A cover is needed for the electronics on top of a surveillance octocopter, 150 a year. It stands on a flat plate and is held at four M3 posts, 87 mm from the centre on the diagonals. Under it, measured from the plate, a receiver 50 mm across reaches 66 mm high on the centre line, its deck reaches 50 mm out at 52 mm high, and a second receiver, 11 mm high, has its far corners 73 mm from the centre. Satellite and radio signals must pass through. Propeller tips come within 119 mm of the centre line, 62 mm above the plate. The load is only wind and propeller wash, but it sits in full sun and should make the aircraft easy to spot.

The cover must be light, open to radio and stable in sunlight, so I choose orange ASA. At 150 a year a vacuum-forming tool is cheap enough, where an injection tool would be hard to recover.

A ball shape of 81 mm radius clears both receivers: 11 mm above the plate its inside is still almost 79 mm from the centre. It stands 79 mm high, and the propeller tips pass well outside it. The ball's centre lies 2 mm below the rim, so the wall leans in by 1.4° there and comes off the tool.

The dome's wall is to be 1 mm on average, and that takes 2 mm sheet: forming stretches a disc of 206 cm² into a dome of 402 cm², which about halves the thickness. Sheet of 1 mm would leave only 0.5 mm. The part is drawn 1 mm thick throughout, which forming can't give, as the lip and ears hardly stretch and stay near 2 mm. They must be drawn 2 mm thick, and the screws' length checked for the extra 1 mm, before it is made. The trim line leaves a 0.5 mm lip and four ears 9 mm wide, each with a 3.4 mm hole that keeps 2.8 mm of sheet on either side. The ears run into the rim with 4.5 mm fillets, so that a pull on a screw doesn't start a tear in a sharp corner.

The part in FreeCAD (millimetres):

```python
"""Dome."""

import math
import FreeCAD as App
import Part
from FreeCAD import Vector

M3_CLEAR = 3.4
ARM_ANGLES = {"front left": -135, "front right": -45, "rear right": 45, "rear left": 135}
DOME_SCREW = 87
DOME_R, DOME_WALL, DOME_SINK, DOME_LIP = 81, 1, 2, 0.5
EAR_R, EAR_FILLET = 4.5, 4.5


def polar(radius, angle):
    return radius * math.cos(math.radians(angle)), radius * math.sin(math.radians(angle))


def on_arm(angle, along, across=0):
    (a, b), (c, d) = polar(along, angle), polar(across, angle + 90)
    return a + c, b + d


ARMS = list(ARM_ANGLES.values())
DOME_PLACES = [on_arm(a, DOME_SCREW) for a in ARMS]


def dome_outline():
    """The trim line: the rim, and an ear toward each arm."""
    rim = DOME_R + DOME_LIP
    # centre of an ear's fillet, along and across the arm
    across = EAR_R + EAR_FILLET
    along = math.sqrt((rim + EAR_FILLET) ** 2 - across ** 2)
    k = rim / (rim + EAR_FILLET)  # from the fillet's centre to its end on the rim
    dx, dy = polar(EAR_FILLET, 135 - math.degrees(math.atan2(across, along)) / 2)

    edges = []
    for angle in ARMS:
        def point(u, v):
            return Vector(*on_arm(angle, u, v), 0)

        rim_start = point(along * k, -across * k)
        side_start = point(along, -EAR_R)
        end_start = point(DOME_SCREW, -EAR_R)
        end_stop = point(DOME_SCREW, EAR_R)
        side_stop = point(along, EAR_R)
        rim_stop = point(along * k, across * k)
        next_ear = Vector(*on_arm(angle + 90, along * k, -across * k), 0)
        edges += [
            Part.Arc(rim_start, point(along + dx, -across + dy), side_start).toShape(),
            Part.LineSegment(side_start, end_start).toShape(),
            Part.Arc(end_start, point(DOME_SCREW + EAR_R, 0), end_stop).toShape(),
            Part.LineSegment(end_stop, side_stop).toShape(),
            Part.Arc(side_stop, point(along + dx, across - dy), rim_stop).toShape(),
            Part.Arc(rim_stop, Vector(*polar(rim, angle + 45), 0), next_ear).toShape(),
        ]
    return Part.Face(Part.Wire(edges))


centre = Vector(0, 0, -DOME_SINK)  # the centre lies under the rim, for draft
upper = Part.makeBox(4 * DOME_R, 4 * DOME_R, 2 * DOME_R, Vector(-2 * DOME_R, -2 * DOME_R, 0))
dome = Part.makeSphere(DOME_R, centre).common(upper)
dome = dome.fuse(dome_outline().extrude(Vector(0, 0, DOME_WALL))).removeSplitter()
dome = dome.cut(Part.makeSphere(DOME_R - DOME_WALL, centre))
for x, y in DOME_PLACES:
    dome = dome.cut(Part.makeCylinder(M3_CLEAR / 2, DOME_WALL + 2, Vector(x, y, -1)))

result = dome
Part.show(result)
```
